The servo motor drives a strain wave gear through this hub. Heights are in mm from its rear end.

- Motor shaft: 19 mm, 6 mm key, entering up to 31.
- Cam and coupling disc: both bored 33, and free to shift 0.5 on the hub. A 32 x 45 x 1 washer, its front face at 5.5, and a DIN 471 32 x 1.5 circlip hold the cam from behind.
- Disc: front face at 27.8. Two lugs on it, 4 high and 11.95 wide, reach from 24 to 34 off centre, at right angles to the motor's key.
- Input shaft: face at 47. An 8 x 10 shoulder screw, head 13 x 5.5, ties it on through the motor's bore. A 4 x 10 pin, 14 off centre in line with the key, must stand 4 out to drive it. The hub must be free to shift 0.5 on this shaft.
- Screw heads that turn with the gear's output: from 37 upward, 19.5 off centre.

Torque peaks at 20 N m, speed at 3,500 rpm. 2,000 a year.

Room for the flange ends at the output's screw heads, so it stops at 35, 2 mm short of them. A 36 mm nose goes on between them with 1.5 mm a side.

The hub is turned from tempered 42CrMo4 bar. Its 32 mm body leaves the cam and disc 0.5 mm of float. The 19 mm H7 bore and its slotted keyway are 28 mm long. They open into a 25.5 mm chamber, which clears the keyway's corners, takes its chips and houses the screw's head.

The flange is 68 mm across, with two radial slots 12 wide and 4.5 deep. At 20 N m each lug pushes with 20 / (2 x 0.029) = 345 N, about 9 MPa on its flank.

The screw's head bears on a web 9.9 mm thick. Against the 10 mm shoulder that leaves 0.1 mm of end play, and the 9 mm hole gives the sideways float. The pin is pressed 6 mm into the nose.

The part in CadQuery (millimetres):

```python
"""Input hub."""

import math
import cadquery as cq

EDGE = 0.5  # chamfer on outside edges and lead-ins
SEAM = 0.3  # chamfer at seams and small edges
MOUTH = 0.2  # countersink of a hole, a side
HUB_CLIP = (30.3, 1.6, 1.5, 5.2, 3.6, 2.5, 4.7)  # DIN 471 32 x 1.5
SHIM = (32, 45, 1)  # DIN 988
CAM_Z = (1, 20.7)
CAM_RECESS_Z = 5.5
FLOAT = 0.5  # cam and disc can shift so far on the hub, and the hub on the shaft
END_PLAY = 0.1
DISC_T, DISC_Z = 7, CAM_Z[1] + END_PLAY
LUG_D = (48, 68)
LUG_H = 4
SLOT_W = 12
SLOT_DEPTH = LUG_H + 0.5
HUB_D = SHIM[0]
MOTOR_BORE_D = 19  # H7
KEY_W, KEY_DEPTH, KEY_L = 6, 2.8, 28  # keyway to DIN 6885
HUB_CHAMBER_D = 25.5  # room for the keyway's chips and the hub screw's head
DRIVER_Z = (DISC_Z + DISC_T + END_PLAY, 35)  # the flange that drives the disc
HUB_SCREW = (8, 10, 6, 11)  # ISO 7379: shoulder, its length, thread, its length
NOSE_D, WEB_Z = 36, 37  # the screw's head bears on the web
SHAFT_Z = WEB_Z + HUB_SCREW[1]
NOSE_Z = SHAFT_Z - END_PLAY
PIN_D = 4
PIN_DEPTH = 6
PIN_R = 14
HUB_CLIP_Z = CAM_RECESS_Z - SHIM[2]

WEB_HOLE_R = HUB_SCREW[0] / 2 + FLOAT
FLOAT_R = HUB_D / 2 + FLOAT

hub = (
    cq.Workplane("XZ")
    .moveTo(MOTOR_BORE_D / 2 + EDGE, 0)
    .lineTo(HUB_D / 2 - EDGE, 0)
    .lineTo(HUB_D / 2, EDGE)
    .lineTo(HUB_D / 2, DRIVER_Z[0])
    .lineTo(LUG_D[1] / 2 - EDGE, DRIVER_Z[0])
    .lineTo(LUG_D[1] / 2, DRIVER_Z[0] + EDGE)
    .lineTo(LUG_D[1] / 2, DRIVER_Z[1] - EDGE)
    .lineTo(LUG_D[1] / 2 - EDGE, DRIVER_Z[1])
    .lineTo(NOSE_D / 2 + EDGE, DRIVER_Z[1])
    .tangentArcPoint((-EDGE, EDGE))
    .lineTo(NOSE_D / 2, NOSE_Z - SEAM)
    .lineTo(NOSE_D / 2 - SEAM, NOSE_Z)
    .lineTo(WEB_HOLE_R + SEAM, NOSE_Z)
    .lineTo(WEB_HOLE_R, NOSE_Z - SEAM)
    .lineTo(WEB_HOLE_R, WEB_Z)
    .lineTo(HUB_CHAMBER_D / 2, WEB_Z)
    .lineTo(HUB_CHAMBER_D / 2, KEY_L)
    .lineTo(MOTOR_BORE_D / 2, KEY_L)
    .lineTo(MOTOR_BORE_D / 2, EDGE)
    .close()
    .revolve(360, (0, 0), (0, 1))
)

clip_groove = (
    cq.Workplane("XY", origin=(0, 0, HUB_CLIP_Z - HUB_CLIP[1]))
    .circle((HUB_D + 1) / 2)
    .circle(HUB_CLIP[0] / 2)
    .extrude(HUB_CLIP[1])
)
keyway = cq.Workplane("XY").box(
    MOTOR_BORE_D / 2 + KEY_DEPTH, KEY_W, KEY_L, centered=(False, True, False)
)
# for the disc's front lugs
slots = (
    cq.Workplane("XY", origin=(0, 0, DRIVER_Z[0]))
    .pushPoints([(0, LUG_D[1] / 2), (0, -LUG_D[1] / 2)])
    .slot2D(LUG_D[1] - 2 * FLOAT_R, SLOT_W, 90)
    .extrude(SLOT_DEPTH)
)

# the pin's hole, with its tap drill
drill_r = (PIN_D - 0.2) / 2
floor = NOSE_Z - PIN_DEPTH - 1
pin_hole = (
    cq.Workplane("XZ")
    .polyline([
        (0, NOSE_Z),
        (PIN_D / 2 + MOUTH, NOSE_Z),
        (PIN_D / 2, NOSE_Z - MOUTH),
        (PIN_D / 2, NOSE_Z - PIN_DEPTH),
        (drill_r, NOSE_Z - PIN_DEPTH),
        (drill_r, floor),
        (0, floor - drill_r / math.tan(math.radians(59))),
    ])
    .close()
    .revolve(360, (0, 0), (0, 1))
    .translate((PIN_R, 0, 0))
)

result = hub.cut(clip_groove).cut(keyway).cut(slots).cut(pin_hole)
```
